Close the two sides and the back of a trolley's drawer case. The case is a welded frame of 20 mm square tube with 2 mm corner radii, measuring 496 mm wide, 373 mm deep and 161 mm high outside. Its front stays open for the drawer.

A worktop sits on the frame. Its lip hangs 20 mm down over the sides and back, with its inner face 1 mm outside the frame; the fold above that lip has a 1 mm inside radius. The panelling must pass behind the lip. It carries no goods, but it gets knocked by hands and wiped with disinfectant daily, so dirt traps and sharp corners are unwelcome. The trolley is lifted into vans, so weight counts. Twenty a year.

Only 1 mm is free between frame and worktop lip, and that settles the gauge: 0.6 mm sheet leaves 0.4 mm for weld distortion. It is also light, about 0.9 kg, where 1 mm sheet would weigh about 1.6 kg. The frame's tubes back it up, so it needs no ribs.

Sides and back are one strip, laser cut and folded twice, rather than three panels. Both rear corners are then smooth bends with no seam to clean or grind. The inside bend radius is 1 mm, which sits over the tubes' 2 mm corners.

The wrap is 157 mm high. Its top edge lies 2 mm below the frame's top, so it stays below the worktop's inside fold. Its front edges start 2 mm behind the frame's front, where the flat of the tube begins, so they lie flush for welding. Stainless 304 can be welded to the frame and polished with it.

The lower edge lies 2 mm above the frame's underside, on the flat of the tubes, and is welded shut along the frame and ground smooth. Level with the underside, where the tubes' corners curve away, it would stand free as a sharp edge over a groove 2 mm deep and up to 2 mm wide, which traps dirt and can cut the hands that lift the trolley.

The model, in CadQuery:

```python
"""Case wrap."""

import cadquery as cq

WIDTH = 500
DEPTH = 375
SHEET = 1
SHEET_R = 1
TUBE_R = 2
WRAP_T = 0.6
CASE_H = 162
FRONT_Y = -DEPTH / 2
FRAME_W, FRAME_D, FRAME_H = WIDTH - 4 * SHEET, DEPTH - 2 * SHEET, CASE_H - SHEET

x, front, rear = FRAME_W / 2 + WRAP_T, FRONT_Y + TUBE_R, FRONT_Y + FRAME_D + WRAP_T
height = FRAME_H - 2 * SHEET_R - TUBE_R

# From the frame's underside at z = 0, the lower edge is raised onto the flat of the tubes, where it is welded shut
base = cq.Workplane("XY", origin=(0, front, TUBE_R))
inside = (
    base.box(2 * (x - WRAP_T), rear - WRAP_T - front, height, centered=(True, False, False))
    .edges("|Z and >Y")
    .fillet(SHEET_R)
)
wrap = (
    base.box(2 * x, rear - front, height, centered=(True, False, False))
    .edges("|Z and >Y")
    .fillet(SHEET_R + WRAP_T)
    .cut(inside)
)

result = wrap
```
